- This toothed pulley sits on a 200 W servo motor and turns a robot's forearm through a belt.
- Datum: the shoulder of the motor's shaft, z outward. The shaft is 11 mm across and 21.5 long, with a 4 mm key whose top is 7.0 from the axis, and an M4 thread in its end.
- Belt: HTD 5M, 9 wide, its middle at z = 16.5. The driven pulley has 28 teeth and the ratio must be 1:1.
- A disc 50 across, screwed to the shaft's end, clamps the pulley and guides the belt's outer edge. The inner edge needs guiding too.
- The motor's bracket reaches to z = 3.5 round a 50 mm hole. Beyond it, the bracket's two legs stand 60 apart.
- Torque: 0.64 N m rated, 1.9 peak, reversing, at up to 3750 rpm.
- Closed, dry housing. 500 a year.

A 1:1 ratio fixes 28 teeth, which gives 43.4 mm over the tips. At peak the belt pulls 1.9 N m / 22.3 mm = 85 N, spread over about 14 teeth. Aluminium 6061-T6 is ample for that, and keeps down the inertia that the motor reverses.

The belt runs well out from the shoulder, so the pulley starts with a plain hub, 21 mm across and 9.5 long, that reaches through the bracket. Then come a 1.5 mm flange, 49.4 across, and 11 mm of teeth. The 9 mm belt so has 1 mm on each side and runs centred at 16.5.

The whole is 22 mm long, 0.5 more than the shaft, so the end disc clamps the pulley and not the shaft. The outer end has no flange of its own: the belt slips on there before the disc closes it. I turn the body from 55 mm bar, then mill the round-bottomed grooves, 3.2 wide and 2.2 deep, and cut the keyway right through. The grooves meet the tips with a radius of 0.4 mm, as sharp edges there would cut into the roots of the belt's teeth.

The model, in build123d:

```python
"""J4 pulley."""

import functools
import math
from typing import NamedTuple
from build123d import *

LEAD_IN = 0.5  # chamfer of bores and spigots
DRILL_POINT = 140
PITCH = {3: 0.5, 4: 0.7, 5: 0.8, 6: 1, 8: 1.25, 10: 1.5, 12: 1.75}  # ISO 261 coarse


def up(z, x=0, y=0):
    return Plane((x, y, z), (1, 0, 0), (0, 0, 1))


def left(y, x=0, z=0):
    return Plane((x, y, z), (1, 0, 0), (0, 1, 0))


def polar(radius, angle, x=0, y=0):
    return x + radius * math.cos(math.radians(angle)), y + radius * math.sin(math.radians(angle))


def bolt_circle(circle, count, start=0):
    return [polar(circle / 2, start + 360 * k / count) for k in range(count)]


class Holes(NamedTuple):
    """A pattern of holes. The plane's z points out of the metal; a seat is sunk down to the plane from `above`."""
    plane: Plane
    spots: list
    d: float
    depth: float
    kind: str = "through"  # or blind, tapped, tapped through, reamed, reamed through
    seat: float = 0
    above: float = 0
    fine: float = 0  # pitch, where it isn't the coarse one
    angle: float = DRILL_POINT

    @property
    def pitch(self):
        return self.fine or PITCH[self.d]

    @property
    def drill(self):
        return round(self.d - (self.pitch - 0.01 if "tapped" in self.kind else 0.2 * ("reamed" in self.kind)), 1)

    @property
    def drilled(self):
        return self.depth + (2.5 * self.pitch if self.kind == "tapped" else 1.5 * (self.kind == "reamed"))

    @property
    def point(self):
        return self.drill / 2 / math.tan(math.radians(self.angle / 2))

    def places(self, lift=0):
        return [self.plane.location * Pos(x, y, lift) for x, y in self.spots]


class Servo(NamedTuple):
    """AC servo motor with brake and absolute encoder. Flange on z = 0, shaft up, plugs toward +y."""
    side: float
    length: float
    flange: float
    circle: float
    screw: int
    pilot: float
    pilot_height: float
    shaft: float
    shaft_length: float
    key: float
    end_screw: int
    plug: float

    @property
    def spots(self):
        return bolt_circle(self.circle, 4, 45)

    @property
    def shoulder(self):
        return 4.5 if self.shaft > 11 else 3.5

    @property
    def seams(self):
        """z of the flange's back, and of the ends of stator, brake and encoder."""
        return -self.flange, -round(0.6 * self.length), -round(0.84 * self.length), -self.length

    @property
    def plugs(self):
        """Where the power plug and the encoder plug stand; their cables leave toward the flange."""
        return [left(self.side / 2, way * round(0.75 * self.plug), -round(share * self.length)).location for way, share in ((1, 0.5), (-1, 0.92))]

    @property
    def outlet(self):
        return (0, -35, 22) if self.plug > 11 else (0, -12, 6)

    def end_thread(self, plane=Plane.XY):
        return Holes(plane.offset(self.shaft_length), [(0, 0)], self.end_screw, 3 * self.end_screw, "tapped")


SERVO_60 = Servo(60, 116, 7, 70, 4, 50, 3, 11, 25, 4, 4, 11)  # 200 W, 0.64 N m
KEYWAY = {6: 2.8, 4: 1.8, 2: 1.0}  # DIN 6885: depth in the hub, by width
BELT_PITCH = 5
BELT_LAND = 0.57
GROOVE = 3.2
GROOVE_DEPTH = 2.2
TIP_ROUND = 0.4  # where the grooves meet the tips: a sharp edge would cut the belt
J4_TEETH = 28
PULLEY_LENGTH, PULLEY_FACE, PULLEY_FLANGE = 22, 11, 1.5
SHORT_PULLEY_LENGTH = PULLEY_FACE + PULLEY_FLANGE  # teeth and flange, without the hub


def pulley_radius(teeth):
    return teeth * BELT_PITCH / (2 * math.pi) - BELT_LAND


def pulley_profile(teeth, bore, length=PULLEY_LENGTH):
    tip, teeth_z, flange_z = pulley_radius(teeth), length - PULLEY_FACE, length - SHORT_PULLEY_LENGTH
    hub = [(bore / 2 + 5, 0, -LEAD_IN), (bore / 2 + 5, flange_z)] if flange_z else []
    return [(bore / 2, 0, -LEAD_IN), *hub, (tip + 3, flange_z), (tip + 3, teeth_z), (tip, teeth_z), (tip, length), (bore / 2, length)]


def broken(points):
    """Corners (x, y, -c) become chamfers of c; the rest stay."""
    out = []
    for k, p in enumerate(points):
        if len(p) > 2 and p[2] < 0:
            for q in (points[k - 1], points[(k + 1) % len(points)]):
                f = -p[2] / math.dist(p[:2], q[:2])
                out.append((p[0] + f * (q[0] - p[0]), p[1] + f * (q[1] - p[1])))
        else:
            out.append(p)
    return out


def outline(points, plane=Plane.XY):
    """A face through corners (x, y), (x, y, radius) or (x, y, -chamfer)."""
    points = broken(points)
    with BuildSketch(mode=Mode.PRIVATE) as sketch:
        Polygon(*[p[:2] for p in points], align=None)
        for x, y, radius in (p for p in points if len(p) > 2):
            fillet(sketch.vertices().sort_by_distance((x, y, 0))[0], radius)
    return plane * sketch.face()


def turn(points, plane=Plane.XY, mode=Mode.ADD):
    """Revolves a half section of (radius, z) about the plane's z."""
    revolve(outline(points, Plane(plane.origin, plane.x_dir, -plane.y_dir)), Axis(plane.origin, plane.z_dir), mode=mode)


def keyway(shaft, key, length, start=0):
    with BuildSketch(up(start), mode=Mode.PRIVATE) as slot:
        Rectangle(shaft / 2 + KEYWAY[key], key, align=(Align.MIN, Align.CENTER))
    extrude(slot.sketch, length, mode=Mode.SUBTRACT)


def belt_grooves(teeth, top):
    with BuildSketch(up(top), mode=Mode.PRIVATE) as grooves:
        with PolarLocations(pulley_radius(teeth), teeth):
            SlotOverall(2 * GROOVE_DEPTH, GROOVE)
    extrude(grooves.sketch, -PULLEY_FACE, mode=Mode.SUBTRACT)


@functools.cache
def pulley(teeth, servo, length=PULLEY_LENGTH):
    with BuildPart() as wheel:
        turn(pulley_profile(teeth, servo.shaft, length))
        belt_grooves(teeth, length)
        sharp = [edge for edge in wheel.edges().filter_by(Axis.Z) if abs(math.hypot((edge @ 0.5).X, (edge @ 0.5).Y) - pulley_radius(teeth)) < 0.01]
        fillet(sharp, TIP_ROUND)
        keyway(servo.shaft, servo.key, length)
    return wheel.part


def lift(frame, z):
    return frame * Pos(0, 0, z)


result = pulley(J4_TEETH, SERVO_60)
```
